Resellers of our cabinet filter fan want their own name on its front, so the name goes on a small plate fixed for good in the moulded PC-ABS cover.

The cover has a recess 31 x 9.9 mm and 1.2 mm deep. From the centre of the recess floor, two through holes of 2.2 mm lie at 9 mm to each side on the long axis. The floor is 1.1 mm thick there. Behind it each hole opens into a counterbore 4.8 mm across and 1.0 mm deep, and nothing may stand out of that, because the housing's flange lies right behind.

The plate should finish flush with the cover. It sees fingers, splashes and -40 to +55 °C, and must meet UL 94 V-0. We need 60,000 a year.

The plate has to sit flush and stay put with only 1 mm of room behind the recess's floor. Screws or clips would need more, so it is held by two heat-staked pegs. PC-ABS V0 meets the fire class, softens cleanly under the staking tool and expands like the cover. Injection moulding gives plate and pegs in one shot.

The plate is 30 x 9.4 x 1.2 mm. That fills the recess depth and leaves 0.5 mm at each end and 0.25 mm above and below. Its edges have 2° draft.

The 2 mm pegs stand 18 mm apart and pass the 1.1 mm floor. Staking forms heads 3.8 mm across and 0.8 mm high, 0.2 mm below the counterbore's rim. Each head needs 0.8 x (3.8 / 2)² = 2.9 mm of extra peg, so the pegs are moulded 4.0 mm long.

The model, in OpenSCAD:

```openscad
// Badge plate. With its pegs' heads heat-staked, or as moulded, with the heads' volume in longer pegs.

$fn = 96;

BADGE_W = 30;
BADGE_H = 9.4;
BADGE_T = 1.2;
PEG_D = 2;
PEG_L = 1.1;
PEG_PITCH = 18;
HEAD_D = 3.8;
HEAD_H = 0.8;
staked = true;

CORNER_R = 0.4;
TAPER = 2;
eps = 0.01;

tail_d = staked ? HEAD_D : PEG_D;
tail_l = HEAD_H * pow(HEAD_D / tail_d, 2);

// Rounded plate below z = 0, narrowing towards its face
module plate() {
    hull()
        for (x = [-1, 1], y = [-1, 1])
            translate([x * (BADGE_W / 2 - CORNER_R), y * (BADGE_H / 2 - CORNER_R), -BADGE_T])
                cylinder(h = BADGE_T, r1 = CORNER_R - BADGE_T * tan(TAPER), r2 = CORNER_R);
}

module peg() {
    translate([0, 0, -eps])
        cylinder(h = PEG_L + 2 * eps, d = PEG_D);
    translate([0, 0, PEG_L])
        cylinder(h = tail_l, d = tail_d);
}

union() {
    plate();
    for (x = [-1, 1])
        translate([x * PEG_PITCH / 2, 0, 0])
            peg();
}
```
